Beside a robot's shoulder, two motor leads need a fixed point in free space. This part carries their clamp from a nearby cast wall.

Datum: the right-hand of two holes in the wall; x to the right, y up, in mm.
- The wall has two 5.5 holes, at (0, 0) and (−18, 0). It is 9 thick and ends at y = 20. Screws can only be driven from its outer side; the part lies on the inner side.
- The clamp is held by one M5 screw at (54, 149), also driven from the outer side. It grips the leads at (73, 167).
- An upright motor fills the space from x = 27 to the right, up to y = 65, and comes within 6 of the wall's inner face. From 21 behind that face its body reaches left to x = 12. Its encoder reaches up to y = 100; it starts 15 behind that face and at x = 21, and the upright edge between these two sides is rounded to a radius of 33.
- A second motor, 110 square, is centred on (−85, 167).
- Keep 10 clear of both motors.
- Someone may pull on the leads with 100 N, in any direction.
- We need 1,500 a year.

A straight strap from the wall to the clamp would pass 3 mm from the upright motor's corner, so any useful width would run into it. The strap therefore first goes left to a knee at (−43, 48), then slants up between the two motors. At 22 mm wide it keeps 13 mm from the upright motor, whose body lies behind the strap's right end, and 24 mm from the other.

It stays flat, so a laser cuts the whole outline from S235 plate and no bend is needed.

All screws come from the outer side, so the strap itself is the nut: three M5 threads run through its 8 mm, ten turns each. The thickness also carries the pull. From the far hole to the leads is 190 mm, so 100 N gives 19 N m. Across the drilled section, 17 × 8² / 6 = 181 mm³, that is 105 MPa, well below the steel's yield.

The part in build123d (millimetres):

```python
"""Harness strap. The brief's datum hole is at (-65, 338) here; the face at z = 8 lies on the wall."""

import math
from collections import namedtuple
from build123d import *

Z = Vector(0, 0, 1)
PITCH = {3: 0.5, 4: 0.7, 5: 0.8, 6: 1, 8: 1.25, 10: 1.5, 12: 1.75, 16: 2}
TAP_DRILL = {3: 2.5, 4: 3.3, 5: 4.2, 6: 5, 8: 6.8, 10: 8.5, 12: 10.2, 16: 14}
POINT = 140  # drill point
Holes = namedtuple("Holes", "at d depth through tap thread sink ream pitch cone", defaults=(False, 0, 0, None, False, 0, 0))


def spots(plane, points):
    return [Plane(plane.from_local_coords(p), x_dir=plane.x_dir, z_dir=plane.z_dir) for p in points]


def tapped(at, size, thread, through=False):
    return Holes(at, TAP_DRILL[size], thread + (0 if through else 3 * PITCH[size]), through, size, thread)


def spun(points):
    """The solid of a half section (r, z) about z; a third number rounds that corner."""
    with BuildPart() as solid:
        with BuildSketch(Plane.XZ) as section:
            Polygon(*[p[:2] for p in points], align=None)
            for r, z, radius in (p for p in points if len(p) > 2):
                fillet(section.vertices().sort_by_distance((r, z, 0))[0], radius)
        revolve(axis=Axis.Z)
    return solid.part


def drill(*patterns):
    """Cuts patterns of holes in the part that is being built; threads are plain, at their major diameter."""
    for h in patterns:
        r, mouth = h.d / 2, (h.tap or h.d) / 2
        end = h.depth + (0.5 if h.through else 0)
        wall = [(0, -end - (0 if h.through else r / math.tan(math.radians(POINT / 2)))), (r, -end)]
        if h.tap:
            wall = [wall[0], (mouth, -end)] if h.through else [*wall, (r, -h.thread), (mouth, -h.thread)]
        top = [(mouth, 0), (h.sink[0] / 2, 0), (h.sink[0] / 2, h.sink[1]), (0, h.sink[1])] if h.sink else [(mouth, 0.5), (0, 0.5)]
        if h.cone:
            top = [(r, r - h.cone / 2), (h.cone / 2 + 0.5, 0.5), (0, 0.5)]
        tool = spun(wall + top)
        add([p * tool for p in h.at], mode=Mode.SUBTRACT)


STRAP_SPOTS, STRAP_T = [(-83, 338), (-65, 338)], 8
STRAP_KNEE, STRAP_TIP, STRAP_W = (-108, 386), (-11, 487), 22
STRAP_THREADS = tapped(spots(Plane.XY.offset(STRAP_T), [*STRAP_SPOTS, STRAP_TIP]), 5, STRAP_T, True)


def strap_flat():
    way = [STRAP_SPOTS[1], STRAP_SPOTS[0], STRAP_KNEE, STRAP_TIP]
    with BuildSketch() as flat:
        for a, b in zip(way, way[1:]):
            SlotCenterPoint((Vector(a) + Vector(b)) / 2, b, STRAP_W)
    return flat.sketch


with BuildPart() as strap:
    extrude(strap_flat(), STRAP_T, dir=Z)
    drill(STRAP_THREADS)

result = strap.part
```
